A press's main gear idles on its crankshaft until a clutch joins them. This part keeps the gear on, and gives a pawl on the gear something to catch, so that the crank can't run ahead.

Datum: shaft axis and end face; angles anticlockwise seen from outside, as the shaft turns.
- Shaft end: three M16 threads on a 70 mm circle, at 60, 180 and 300 degrees. Flush with it is a 250 mm collar with two M16 threads on a 200 mm circle, at 90 and 270 degrees.
- The gear's bush, 250 to 280 mm across, ends 0.2 mm behind the end face. It must be held endways, but stay free to turn.
- The pawl must catch at 0, 120 and 240 degrees, where the clutch engages.
- The pawl is 19.5 mm thick and starts 3.2 mm behind the end face. Its pivot is 180.3 mm from the axis, with a 44 mm eye. It pushes with 4.4 kN.
- While the crank stands, the pawl trails over the part at 37 rpm.
- The catching position must be adjustable by about 1 mm at assembly.
- 40 a year.

One flat disc can do both jobs. At 310 mm across it covers the 280 mm bush, and its rim stays 3.3 mm clear of the pawl's eye.

Three notches in the rim, 120 degrees apart, each have a radial face 12 mm deep and a straight floor that runs out to the rim. So the pawl catches one way, and is lifted gently the other way. About 10 mm of that face and 16 mm of thickness bear the 4.4 kN, which is about 27 MPa. Wear from trailing is the real duty.

I therefore use C45, laser-cut with its notches. The rim is induction-hardened, and both faces are ground to a thickness of 19.5 mm.

The five holes are 17.5 mm for M16 screws. Their play lets the disc turn by about 1 mm either way at the notches before the screws are tightened, which sets the pawl's catching position.

The part in build123d (millimetres):

```python
"""End cap."""

import math
from build123d import *

CLEAR = {3: 3.4, 4: 4.5, 5: 5.5, 6: 6.6, 8: 9, 10: 11, 12: 13.5, 16: 17.5, 20: 22, 24: 26}


def polar(r, angle, centre=(0, 0)):
    return centre[0] + r * math.cos(math.radians(angle)), centre[1] + r * math.sin(math.radians(angle))


def bolt_circle(d, count, start=0):
    return [polar(d / 2, start + k * 360 / count) for k in range(count)]


COLLAR_PULLERS = bolt_circle(200, 2, 90)
RECESSES = 3
END_CAP_D, END_CAP_T, END_SCREWS = 310, 19.5, bolt_circle(70, 3, 60)
NOTCH_R = 143
CUT = Mode.SUBTRACT


def spots(face, points):
    return [face * Pos(*p) for p in points]


def outline(points):
    """A polygon; a third number rounds that corner."""
    with BuildSketch(mode=Mode.PRIVATE) as sketch:
        with BuildLine():
            Polyline(*[p[:2] for p in points], close=True)
        make_face()
        for u, v, r in (p for p in points if len(p) > 2):
            fillet(sketch.vertices().sort_by_distance((u, v, 0))[0], r)
    return sketch.sketch


def slab(sketch, z0, z1, place=Location(), mode=Mode.ADD):
    """A sketch or polygon, extruded from z0 to z1 of a place."""
    face = place * Pos(0, 0, z0) * (outline(sketch) if isinstance(sketch, list) else sketch)
    extrude(face, amount=z1 - z0, dir=place.z_axis.direction, mode=mode)


def disc(d, z0, z1, centre=(0, 0), mode=Mode.ADD):
    with Locations((*centre, (z0 + z1) / 2)):
        Cylinder(d / 2, abs(z1 - z0), mode=mode)


def drill(places, d, depth):
    with Locations(*places):
        Cylinder(d / 2, depth, align=(Align.CENTER, Align.CENTER, Align.MAX), mode=CUT)


with BuildPart() as cap:
    disc(END_CAP_D, 0, END_CAP_T)
    for k in range(RECESSES):
        slab([(NOTCH_R, 0, 1.5), (END_CAP_D, 0), (NOTCH_R, END_CAP_D)], 0, END_CAP_T, Rot(0, 0, k * 360 / RECESSES), CUT)
    drill(spots(Pos(0, 0, END_CAP_T), END_SCREWS + COLLAR_PULLERS), CLEAR[16], END_CAP_T)

result = cap.part
```
